- An upright wall on the deck of an underwater vehicle. It holds the inner side of a foam float and parts it from a pressure housing.
- Datum: middle of the wall's foot on the deck; y aft, z up.
- Float: 820 long, 125 high, upper corners R100; the wall should end flush with it. Two tenons, 212 × 37 and 12 long, centred near y ±228, z 77. They need 0.8 play, and 2 at their outer ends.
- Deck: 12 thick, with M5 screws from below at y 0 and ±398.
- Cables: five leads of up to 6.5 mm with 13 mm plugs pass through near y 64. Air under the float must escape here, up to z 91.
- Load: half the float's lift, about 27 N upward.
- Sea water; no corrosion, no weight in water.
- 40 needed a year; one shape should serve left and right.

With only 27 N to hold, the wall is set by its joints. HDPE floats and can't rust, and routing from sheet gives the outline and all openings in one clamping.

The sheet is 15 mm. The deck screws pull on 10 mm cross nuts, whose pockets go 5 mm past the screw's axis: 12.5 mm deep, with 2.5 mm left behind. In 12 mm sheet, with the screw central, only 1 mm would be left. The nuts lie 11 mm above the deck.

Two mortises of 215 × 39 mm with R10 corners take the tenons. The cable opening is 72 × 50 mm, wide enough to pass the plugs one after another, and its top edge lies at z 91, so that it vents the float's hollow completely. Left and right are the same piece, shifted across.

The model, in FreeCAD:

```python
"""Cheek, drawn flat: x is aft (the brief's y), y is up from the deck (its z), and z runs through the sheet from one face.
HEIGHT, DECK_TOP, MORTISE_Z and CHEEK_WAY_Z count from the vehicle's foot, 207 below the deck's top."""

import FreeCAD as App
import Part
from FreeCAD import Vector

LENGTH = 820
HEIGHT = 332
PLATE = 15
NOSE_R = 100
DECK_TOP = 207
MORTISE_L, MORTISE_H, MORTISE_Y, MORTISE_Z, MORTISE_R = 215, 39, 228, 284, 10
NUT_D = 10
NUT_L = 10
NUT_POCKET = 9.95
NUT_WAY = 23
CHEEK_NUT_Y, CHEEK_NUT_Z = (-398, 0, 398), 11
CHEEK_WAY_Y, CHEEK_WAY_Z, CHEEK_WAY_L, CHEEK_WAY_H = 64, 273, 72, 50  # cable way and air vent
CLEAR = {2: 2.4, 2.5: 2.9, 3: 3.4, 4: 4.5, 5: 5.5}
DOWN = Vector(0, 0, -1)
SIDES = (1, -1)


def drilled(at, along, d, depth):
    """A blind hole with the drill's point at its end."""
    r = d / 2
    point = Part.makeCone(r, 0, 0.6 * r, at + along * depth, along)
    return Part.makeCylinder(r, depth, at, along).fuse(point)


def nut_pocket(at, along, to_screw):
    """The floor stops a cross nut in line with its screw; the light press keeps it there, turned as it was put in."""
    r, mouth = NUT_POCKET / 2, (NUT_D + 1) / 2
    sink = mouth - r
    countersink = Part.makeCone(mouth, r, sink, at, along)
    return Part.makeCylinder(r, to_screw + NUT_L / 2 - sink, at + along * sink, along).fuse(countersink)


def window(x, y, length, height):
    """A cutter through the sheet, centred on x and y, with rounded corners."""
    box = Part.makeBox(length, height, PLATE + 2, Vector(x - length / 2, y - height / 2, -1))
    return box.makeFillet(MORTISE_R, [e for e in box.Edges if e.BoundBox.ZLength > PLATE])


def float_side():
    """The outline that floats and cheeks share."""
    height = HEIGHT - DECK_TOP
    side = Part.makeBox(LENGTH, height, PLATE, Vector(-LENGTH / 2, 0, 0))
    noses = [e for e in side.Edges if e.BoundBox.ZLength > PLATE / 2 and e.CenterOfMass.y > height / 2]
    return side.makeFillet(NOSE_R, noses)


cheek_nut_holes = [nut_pocket(Vector(y, CHEEK_NUT_Z, PLATE), DOWN, PLATE / 2) for y in CHEEK_NUT_Y]
cheek_holes = cheek_nut_holes + [drilled(Vector(y, 0, PLATE / 2), Vector(0, 1, 0), CLEAR[5], NUT_WAY) for y in CHEEK_NUT_Y]

part = float_side()
for s in SIDES:
    part = part.cut(window(s * MORTISE_Y, MORTISE_Z - DECK_TOP, MORTISE_L, MORTISE_H))
part = part.cut(window(CHEEK_WAY_Y, CHEEK_WAY_Z - DECK_TOP, CHEEK_WAY_L, CHEEK_WAY_H))
for hole in cheek_holes:
    part = part.cut(hole)

result = part
Part.show(result)
```
